Each clamp of a layer gripper hangs from two rails on a carriage. You design the carriage's top plate; its neighbours are welded aluminium.

Datum: the middle of the four guide blocks, x outward. The blocks are centred at x = ±67.5, y = ±104. Each is 34 mm wide and 61.4 mm long, with M4 threads at ±13, ±13, and rests on your plate. Two upright side plates have their inner faces at y = ±144 and run from x = -117.5 to 210.5. The leg's two cross webs meet your underside at x = 126.5 to 129.5 and 203.5 to 206.5.

An air cylinder pulls with 990 N on a lug that stands on the plate at x = 102.5 to 122.5, 64 mm up. The clamp presses 695 mm below the plate's top face. The blocks must run freely. Every kilogram comes off the payload. 1,200 a year.

The cylinder pulls 759 mm above the point where the clamp presses, so the carriage tilts with 990 × 0.759 = 751 Nm. Over blocks 135 mm apart, that is 2.8 kN on each of the four. The plate is therefore 10 mm thick, in 5052-H32, which welds well.

It measures 324 × 288 mm, fits between the side plates and ends flush with the outer web. Sixteen 4.5 mm holes let M4 screws come up into the blocks, about 0.7 kN each.

Welding would warp the seats and make the blocks bind. So two strips 40 mm wide are milled 1 mm deep after welding, in one plane. Four 8 mm holes hold the work down on the mill.

Two openings, one between the blocks and one between the leg's webs, take out about 0.45 kg. They stay clear of blocks, lug and welds. The outline is laser-cut.

The model, in CadQuery:

```python
"""Carrier deck, its underside on z = 0. x runs outward from the gripper's middle: the brief's datum lies at x = 647.5."""

import cadquery as cq

CLEAR = {3: 3.4, 4: 4.5, 5: 5.5, 6: 6.6, 8: 9, 10: 11, 12: 13.5, 16: 17.5, 20: 22, 24: 26}  # ISO 273


def grid(xs, ys):
    return [(x, y) for x in xs for y in ys]


def both(size):
    return -size, size


def oblong(x0, x1, y0, y1, r):
    """A plate of the deck's thickness with rounded corners."""
    return (
        cq.Workplane("XY", origin=((x0 + x1) / 2, (y0 + y1) / 2, 0))
        .rect(x1 - x0, y1 - y0)
        .extrude(DECK_T)
        .edges("|Z")
        .fillet(r)
    )


TRUING, LAND_W = 1, 26  # the blocks' seats are milled this deep after welding; the rails' own seats are this wide, the blocks' 14 wider
GUIDE_Y = 104
BLOCKS = (580, 715)
BLOCK_SCREWS = grid(both(13), both(13))
CARRIER_HALF = 150
CARRIER_IN = 530
LEG_OUT = 858
DECK_T = 10
SIDE_T = 6
DECK_CLAMPING = grid((560, 735), both(55))  # hold it on the mill
DECK_CUTS = [(x + dx, y + dy) for x, y in grid(BLOCKS, both(GUIDE_Y)) for dx, dy in BLOCK_SCREWS]
DECK_LANDS = (
    cq.Workplane("XY", origin=((CARRIER_IN + LEG_OUT) / 2, 0, DECK_T - TRUING))
    .pushPoints(grid([0], both(GUIDE_Y)))
    .rect(LEG_OUT - CARRIER_IN + 20, LAND_W + 14)
    .extrude(TRUING + 1)
)

result = (
    oblong(CARRIER_IN, LEG_OUT - 4, *both(CARRIER_HALF - SIDE_T), 3)
    .cut(oblong(625, 670, -75, 75, 15))
    .cut(oblong(792, 834, -122, 122, 15))
    .cut(DECK_LANDS)
    .copyWorkplane(cq.Workplane("XY", origin=(0, 0, DECK_T)))
    .pushPoints(DECK_CLAMPING)
    .hole(8)
    .copyWorkplane(cq.Workplane("XY", origin=(0, 0, DECK_T)))
    .pushPoints(DECK_CUTS)
    .hole(CLEAR[4])
)
```
